- The water tank of a laboratory bath, hung by its rim in a case.
- Datum: the centre of the rim's top face; x right, y to the rear.
- The case's opening is 333 x 305 mm, with flanges 0.8 mm below the datum to carry the rim.
- Holds 9.5 L with the surface at least 30 mm below the rim, and 3 kg of vessels on a rack 40 mm high, with at least 95 mm above it.
- Floor fittings: heater M14 at (118, ±52); drain M14 at (-104, 52), whose head and gasket stand 3.6 mm high; M8 sensor fittings at (122, 6) and (96, 24).
- Return fitting M14, square to the right wall, at y -70, 49 mm down.
- Pump and hoses fill the space from 170 mm down.
- Water to 100 °C; wiped with 70% ethanol; must empty almost fully.
- 3,000 a year.

Hot water and daily wiping call for a tank without seams, so I draw it from one sheet of 0.8 mm stainless steel 304. At 3,000 a year the press tools are justified. The depth takes two draws with an anneal between.

The depth is 150 mm: 40 for the rack and 110 above it. The 9.5 L then stand about 109 mm deep. Drawing asks for an 18 mm floor radius and walls that open by 1.5°; both also make wiping easy.

The rim is 354 x 325 mm, the catering size GN 2/3, and turns down 5 mm. The radius under it rests against the edges of the case's opening and centres the pan.

On a flat floor the drain's head would hold back 3.6 mm of water, about 0.3 L. A sump 4 mm deep puts its mouth 0.4 mm below the floor. The holes, 14.3 and 8.3 mm, are pierced after drawing, so that they stay round and in place.

CAD program (CadQuery, mm):

```python
"""Pan."""

import cadquery as cq
from math import cos, radians, sin, tan

PAN_L, PAN_W, PAN_R, PAN_T, PAN_DEPTH, LIP_H = 354, 325, 13, 0.8, 150, 5  # GN 2/3
MOUTH_L, MOUTH_W, MOUTH_R, STEP_IN, STEP_Z, DRAFT, FLOOR_R = 326, 298, 37, 5, 16, 1.5, 18
PORT_HOLE = 14.3
HEATER_X = 118
HEATER_SPAN = 104
DRAIN_X, DRAIN_Y = -104, 52
SUMP_D, SUMP_DEPTH, SUMP_SLOPE = 30, 4, 7  # the drain's mouth lies 0.4 under the floor
RETURN_Y = -70
RETURN_DEPTH = 49
PROBE_AT = (122, 6)
PROBE_THREAD = 8
CAPILLARY_AT = (96, 24)


def skin(points, radii, thickness):
    """A sheet's section in the XZ plane; the metal lies to the right of the line."""
    corners = [cq.Vector(*p) for p in points]
    ways = [(b - a).normalized() for a, b in zip(corners, corners[1:])]
    line = [(corners[0], ways[0])]
    for p, u, v, r in zip(corners[1:-1], ways, ways[1:], radii):
        reach = r * tan(u.getAngle(v) / 2)
        line += [(p - u * reach, u), (p + v * reach, v)]
    line.append((corners[-1], ways[-1]))

    near = [(p.x, p.y) for p, _ in line]
    far = [(p.x + thickness * d.y, p.y - thickness * d.x) for p, d in line]
    section = cq.Workplane("XZ").moveTo(*far[0])
    for side in (near, far[::-1]):
        section = section.lineTo(*side[0])
        for start, end in zip(side[1:-1:2], side[2:-1:2]):
            section = section.lineTo(*start).tangentArcPoint(end, relative=False)
        section = section.lineTo(*side[-1])
    return section.close()


def wall_x(depth):
    """The inside of the pan's end wall, so far under the rim."""
    return MOUTH_L / 2 - STEP_IN - (depth - STEP_Z) * tan(radians(DRAFT))


def wall_port(y, depth):
    return cq.Plane(
        origin=(wall_x(depth), y, -depth),
        xDir=(0, -1, 0),
        normal=(-cos(radians(DRAFT)), 0, sin(radians(DRAFT))),
    )


def outline(size, grow=0):
    x, y, r = size[0] / 2 + grow, size[1] / 2 + grow, size[2] + grow
    return (
        cq.Workplane("XY")
        .moveTo(x, 0)
        .lineTo(x, y - r)
        .tangentArcPoint((-r, r))
        .lineTo(r - x, y)
        .tangentArcPoint((-r, -r))
        .lineTo(-x, r - y)
        .tangentArcPoint((r, -r))
        .lineTo(x - r, -y)
        .tangentArcPoint((r, r))
        .close()
    )


FLOOR_PORTS = [
    *[(cq.Plane((HEATER_X, j * HEATER_SPAN / 2, -PAN_DEPTH)), PORT_HOLE) for j in (-1, 1)],
    (cq.Plane((DRAIN_X, DRAIN_Y, -PAN_DEPTH - SUMP_DEPTH)), PORT_HOLE),
    *[(cq.Plane((*at, -PAN_DEPTH)), PROBE_THREAD + 0.3) for at in (PROBE_AT, CAPILLARY_AT)],
]
PAN_PORTS = [*FLOOR_PORTS, (wall_port(RETURN_Y, RETURN_DEPTH), PORT_HOLE)]
pierced = True

x, mouth, rim, flat = MOUTH_L / 2, (MOUTH_L, MOUTH_W, MOUTH_R), (PAN_L, PAN_W, PAN_R), -STEP_IN - FLOOR_R - 6

wall = [(x + flat, -PAN_DEPTH), (wall_x(PAN_DEPTH), -PAN_DEPTH), (x - STEP_IN, -STEP_Z), (x, 6 - STEP_Z), (x, 0), (x + 5, 0)]
walls = skin(wall, (FLOOR_R, 5, 4, 4), PAN_T).sweep(outline(mouth))
lip = skin([(PAN_L / 2 - 4.5, 0), (PAN_L / 2, 0), (PAN_L / 2, -LIP_H)], (3.5,), PAN_T).sweep(outline(rim))

brim = SUMP_D / 2 + SUMP_SLOPE
floor = (
    outline(mouth, flat)
    .extrude(-PAN_T)
    .translate((0, 0, -PAN_DEPTH))
    .cut(cq.Workplane("XY", origin=(DRAIN_X, DRAIN_Y, -PAN_DEPTH)).circle(brim + 3).extrude(-PAN_T))
)
sump = (
    skin([(0, -SUMP_DEPTH), (SUMP_D / 2, -SUMP_DEPTH), (brim, 0), (brim + 3, 0)], (4, 4), PAN_T)
    .revolve(360, (0, 0), (0, 1))
    .translate((DRAIN_X, DRAIN_Y, -PAN_DEPTH))
)
flange = outline(rim, -4.5).extrude(-PAN_T).cut(outline(mouth, 5).extrude(-PAN_T))

pan = walls.union(floor).union(sump).union(flange).union(lip)
if pierced:
    for port, d in PAN_PORTS:
        pan = pan.cut(cq.Workplane(port).circle(d / 2).extrude(2, both=True))

result = pan
```
